Please design the body of a disposable 96-well culture plate with a water moat round its wells. We need 1,000,000 a year, cheaply. Datum: footprint centre, bench at z = 0, row A at +y.

- Instruments: footprint 127.76 x 85.48 mm, R3.2 corners; flange 2.41 ±0.38 high; top 14.35; wells at 9 mm pitch, 12 x 8, centred, floors at 3.07, at least 350 µL, viewed from below.
- Lid: skirt inside 124.5 x 82.2 at z = 7.85, narrowing 1° a side upwards, -y corners cut with 8.7 mm legs. It rests at z = 14.35 on 0.7 mm ribs, at y = ±27 on the ends and x = ±45 on the sides.
- Lid below in a stack: ridge 123.9 x 81.6, 1 high; flat shoulder round it to 126.6 x 84.3.
- Moat: 6 mL, wet on all sides at 3° tilt, filled by a 4 mm tip.
- Loads: 26 N squeeze at z = 9 on 20 mm pads; 5 N stack. 37 °C, humid.

Wells and moat must hold water for days, so I make them one injection moulding in clear polystyrene, with no joint to leak. A 1.2 mm floor closes both and sits 1.87 mm clear of the bench.

The wells are tubes with a 6.7 to 6.9 mm bore, which gives 410 µL. Their walls taper from 0.9 to 0.6 mm. Webs between them keep the moat's water out of the pockets and end 1.5 mm below the rims.

Four mid-side dividers should keep water on every side at 3°, and give each reservoir an end arm 6.9 mm wide for the tip.

The outer wall is 123.9 x 81.6 mm at its foot, with two cut corners to suit the lid. It is 1.3 mm thick at the root for the squeeze and 0.6 mm at the rim.

The lid's shoulder reaches only 0.3 mm under the foot rim. Fourteen ribs therefore reach 0.8 mm further in, to bear on it and locate on the ridge.

The model, in CadQuery:

```python
"""Plate."""

from math import radians, sqrt, tan
import cadquery as cq

DRAFT = 1
SLOPE = tan(radians(DRAFT))
BLEND_R = 0.2
LENGTH, WIDTH = 127.76, 85.48
CORNER_R = 3.2
FLANGE_H = 2.5
PARTING_Z = 2.1  # the flange's widest line
FOOT_T = 0.9  # foot rim round the hollow underside
SHELF_Z, RAMP = 1.6, 45  # underside of the flange, and its slope up to the floor
FOOT_RIB_T, FOOT_RIB_REACH = 0.7, 0.8  # stacking ribs inside the foot rim, their section
END_RIBS, SIDE_RIBS = (-27, 0, 27), (-45, -27, 27, 45)  # their places
RECESS_W, RECESS, RECESS_FLANK = 18, 0.4, 15  # in the flange beside row A: it keeps the gate's stub inside the footprint
GATE_W, GATE_H, GATE_STUB = 10, 0.9, 0.3
GATE_Y = WIDTH / 2 - RECESS
HEIGHT = 14.35
WALL_L, WALL_W = 123.9, 81.6
WALL_R = 1.8
WALL_T, MOAT_DRAFT = 1.3, 2.5  # a root that bears a firm grip, thinning on the inside to a rim of 0.6
CUT = 8.5  # the two keyed corners beside row H
COLUMNS, ROWS, PITCH = 12, 8, 9
SPAN_X, SPAN_Y = (COLUMNS - 1) * PITCH, (ROWS - 1) * PITCH
FLOOR_Z, FLOOR_T = 3.07, 1.2
DEPTH = HEIGHT - FLOOR_Z
BORE_D, MOUTH_D, TUBE_D = 6.7, 6.9, 8.5
WEB_T = 1  # webs between the wells, and dividers of the moat
WEB_DROP = 1.5  # the webs end this far below the rims
WEB_H = DEPTH - WEB_DROP
THROAT_L, THROAT_DRAFT = 2.8, 3.5  # the length over which a divider merges with its two tubes
MARK_R, MARK_H, MARK_OFF = 1.5, 0.15, 7.5  # pointer on the moat's floor beside A1


def wall_outline(grow=0):
    """The plan of the outer wall's foot, grown by so much a side."""
    x, y = WALL_L / 2 + grow, WALL_W / 2 + grow
    cut = CUT + grow * (2 - sqrt(2))
    points = [(cut - x, -y), (x - cut, -y), (x, cut - y), (x, y), (-x, y), (-x, cut - y)]
    return cq.Sketch().polygon(points + points[:1]).vertices().fillet(WALL_R + grow)


def level(z):
    """A workplane at this height."""
    return cq.Workplane("XY", origin=(0, 0, z))


end_divider, side_divider = (WALL_L - SPAN_X - WEB_T) / 2 - WALL_T / 3, (WALL_W - SPAN_Y - WEB_T) / 2 - WALL_T / 3

# The room inside the outer wall
moat = (
    level(FLOOR_Z)
    .placeSketch(wall_outline(-WALL_T))
    .extrude(DEPTH, taper=-MOAT_DRAFT)
    .faces("<Z")
    .edges()
    .fillet(BLEND_R)
)

# The room inside the foot rim, with the stacking ribs and a pad that leads the melt from the gate to the floor
rim_x, rim_y = LENGTH / 2 - FOOT_T, WIDTH / 2 - FOOT_T
spread = 2 * SHELF_Z * SLOPE  # the ribs and the pad widen this much up to the shelf
reach = 2 * FOOT_RIB_REACH + spread
end_ribs = (
    level(SHELF_Z)
    .pushPoints([(x, y) for x in (-rim_x, rim_x) for y in END_RIBS])
    .rect(reach, FOOT_RIB_T + spread)
    .extrude(-SHELF_Z, taper=DRAFT)
)
side_ribs = (
    level(SHELF_Z)
    .pushPoints([(x, y) for x in SIDE_RIBS for y in (-rim_y, rim_y)])
    .rect(FOOT_RIB_T + spread, reach)
    .extrude(-SHELF_Z, taper=DRAFT)
)
pad = level(SHELF_Z).center(0, rim_y).rect(RECESS_W + spread, reach).extrude(-SHELF_Z, taper=DRAFT)
hollow = (
    level(0)
    .placeSketch(cq.Sketch().rect(2 * rim_x, 2 * rim_y).vertices().fillet(CORNER_R - FOOT_T))
    .extrude(SHELF_Z, taper=DRAFT)
    .cut(end_ribs)
    .cut(side_ribs)
    .cut(pad)
    .union(level(SHELF_Z).placeSketch(wall_outline(-WALL_T / 2)).extrude(FLOOR_Z - FLOOR_T - SHELF_Z, taper=RAMP))
)

bore = (
    cq.Workplane(obj=cq.Solid.makeCone(BORE_D / 2, MOUTH_D / 2, DEPTH))
    .faces("<Z")
    .edges()
    .fillet(BLEND_R)
    .val()
)
tube = cq.Solid.makeCone(TUBE_D / 2, TUBE_D / 2 - DEPTH * SLOPE, DEPTH)

# Flange, drafted both ways from the parting; hollow, so that the optical floor clears the bench
footprint = (
    cq.Sketch()
    .rect(LENGTH, WIDTH)
    .push([(0, (WIDTH - RECESS) / 2)])
    .trapezoid(RECESS_W, RECESS, RECESS_FLANK, angle=180, mode="s")
    .reset()
    .vertices()
    .fillet(CORNER_R)
)
plate = (
    level(PARTING_Z)
    .placeSketch(footprint)
    .extrude(-PARTING_Z, taper=DRAFT)
    .union(level(PARTING_Z).placeSketch(footprint).extrude(FLANGE_H - PARTING_Z, taper=DRAFT))
    .faces("<Z or >Z")
    .edges()
    .fillet(BLEND_R)
    .cut(hollow)
)

# Outer wall round the moat
wall_box = cq.selectors.BoxSelector(
    (-WALL_L / 2 - 0.1, -WALL_W / 2 - 0.1, FLANGE_H - 0.1),
    (WALL_L / 2 + 0.1, WALL_W / 2 + 0.1, HEIGHT + 0.1),
    boundingbox=True,
)
plate = (
    plate.union(level(FLANGE_H).placeSketch(wall_outline()).extrude(HEIGHT - FLANGE_H, taper=DRAFT))
    .edges(wall_box)
    .filter(lambda edge: edge.BoundingBox().zlen < 0.1)
    .fillet(BLEND_R)
    .cut(moat)
)

# What is left of the gate
plate = plate.union(level(PARTING_Z).center(0, GATE_Y).rect(GATE_W, 2 * GATE_STUB).extrude(-GATE_H))

plate = plate.union(
    level(FLOOR_Z)
    .center(-SPAN_X / 2 - MARK_OFF, SPAN_Y / 2)
    .polygon(3, 2 * MARK_R)
    .extrude(MARK_H, taper=DRAFT)
)

# Four dividers part the moat into reservoirs; each runs at full height from the wall straight in between two wells
plate = plate.union(
    level(FLOOR_Z)
    .rarray(SPAN_X + WEB_T + end_divider, 1, 2, 1)
    .rect(end_divider, WEB_T)
    .extrude(DEPTH, taper=DRAFT)
).union(
    level(FLOOR_Z)
    .rarray(1, SPAN_Y + WEB_T + side_divider, 1, 2)
    .rect(WEB_T, side_divider)
    .extrude(DEPTH, taper=DRAFT)
)

# Webs join the wells along rows and columns; the outer ones close the moat's inner side
plate = plate.union(
    level(FLOOR_Z).rarray(1, PITCH, 1, ROWS).rect(SPAN_X, WEB_T).extrude(WEB_H, taper=DRAFT)
).union(
    level(FLOOR_Z).rarray(PITCH, 1, COLUMNS, 1).rect(WEB_T, SPAN_Y).extrude(WEB_H, taper=DRAFT)
)

# Tubes stand above the webs, so that each well has a rim of its own
wells = level(FLOOR_Z).rarray(PITCH, PITCH, COLUMNS, ROWS)
plate = plate.union(wells.eachpoint(lambda loc: tube.moved(loc), True))

# Each divider fills the narrow throat between its two tubes and blends into both, which leaves no crevice to wick up
plate = (
    plate.union(
        level(FLOOR_Z)
        .rarray(SPAN_X - WEB_T + THROAT_L, 1, 2, 1)
        .rect(THROAT_L, PITCH)
        .extrude(DEPTH, taper=THROAT_DRAFT)
    )
    .union(
        level(FLOOR_Z)
        .rarray(1, SPAN_Y - WEB_T + THROAT_L, 1, 2)
        .rect(PITCH, THROAT_L)
        .extrude(DEPTH, taper=THROAT_DRAFT)
    )
    .edges()
    .filter(
        lambda edge: edge.BoundingBox().zlen > DEPTH - 0.01
        and min(abs(edge.Center().x), abs(edge.Center().y)) < WEB_T
    )
    .fillet(BLEND_R)
)

# Flat-bottomed wells
plate = plate.cut(wells.eachpoint(lambda loc: bore.moved(loc), True))

result = plate
```
